Two range sensors watch the robot's long side and need a housing on the waist panel. It should also close the gap between two consoles, one with buttons and one blank.

Datum: the panel's outer face, on the centreline, at the skirt's shelf below it. The skirt's edge is 55 mm out, and the sensors' faces must sit within 10 mm of it so that the shelf stays out of view. They look out at ±45 mm, 38 mm up. Each has a 16 × 10 lens, 2.5 mm proud of a 24 × 12 body. Their leads enter through a 16 mm hole in the panel, on the centreline, 38 mm up.

M4 nuts wait in the panel at ±122 mm, 26 mm up. The consoles begin at ±88 mm and 71 mm up; the top plate's underside is 115 mm up. Expect knocks from knees and trolleys. 40 a year.

At 40 a year a hollow, sloping shape like this doesn't earn a mould. Laser-sintered PA12 makes it in one piece, tough enough for knocks, and it takes paint.

The bar is 294 mm wide and stands 50 mm out, which puts the sensors 5 mm inside the skirt's edge. It runs from 4 to 50 mm above the shelf and so passes under both consoles. A narrower neck, 174 mm wide, rises between them with 1 mm to spare on each side and ends 0.5 mm under the top plate. Its front leans back as it rises.

Walls are 2.5 mm, equal to the lens's step, so the lenses end flush in their 16.4 × 10.4 windows. The back is open for leads and for gluing in the sensors. Two 14 mm pillars take the screws through the full depth, so that tightening presses on solid material and not on the front wall. Their heads sit 5 mm deep. The neck's front also has a 5 mm hole.

The part in OpenSCAD (millimetres):

```openscad
// Sensor bar, in the robot's coordinates: x = 0 is the centreline, the panel's outer face lies at y = -265 and looks toward -y, and the skirt's shelf lies at z = 183.

$fn = 96;

CLEAR = 4.5;        // M4
COUNTERBORE = 8;    // M4
WAIST_Y = 265;
TOP_Z = 298;
POD_X = 88;
BAR_X = 147;
BAR_Z = [187, 233];
BAR_DEEP = 50;
BAR_SCREW = 122;
BAR_SCREW_Z = 209;
BAR_EYES = [-45, 45];
BAR_EYE_Z = 221;
BAR_PORT = [45, 243];
WALL = 2.5;
eps = 0.01;

y = -WAIST_Y - BAR_DEEP;

// The bar and the hood above it; back extends them past the panel's face.
module body(inset = 0, back = 0) {
    r = 12 - inset;
    translate([0, -WAIST_Y + back, 0])
        rotate([90, 0, 0])
            linear_extrude(BAR_DEEP - inset + back)
                offset(r = r)
                    translate([-BAR_X + inset + r, BAR_Z[0] + inset + r])
                        square([2 * (BAR_X - inset - r), BAR_Z[1] - BAR_Z[0] - 2 * (inset + r)]);

    rotate([90, 0, 90])
        linear_extrude(2 * (POD_X - 1 - inset), center = true)
            polygon([
                [-WAIST_Y + back, BAR_Z[1] - 5],
                [-WAIST_Y + back, TOP_Z - 0.5 - inset],
                [y + 20 + inset, TOP_Z - 0.5 - inset],
                [y + 6 + inset, BAR_Z[1] - 5]
            ]);
}

// Places children on the front, with z pointing into the bar.
module on_front(x, z) {
    translate([x, y, z])
        rotate([-90, 0, 0])
            children();
}

module bar_screws() {
    for (x = [-BAR_SCREW, BAR_SCREW])
        on_front(x, BAR_SCREW_Z)
            children();
}

module drill(d, depth) {
    translate([0, 0, -eps])
        cylinder(d = d, h = depth + eps);
}

// The windows of a pair of range sensors.
module eye_windows() {
    for (x = BAR_EYES)
        translate([x - 8.2, y - eps, BAR_EYE_Z - 5.2])
            cube([16.4, WALL + 2 * eps, 10.4]);
}

difference() {
    union() {
        difference() {
            body();
            body(WALL, eps);
        }
        bar_screws() cylinder(r = 7, h = BAR_DEEP);
    }
    bar_screws() drill(CLEAR, BAR_DEEP + eps);
    bar_screws() drill(COUNTERBORE + 1, 5);
    eye_windows();
    on_front(BAR_PORT[0], BAR_PORT[1]) drill(5, BAR_DEEP / 2);
}
```
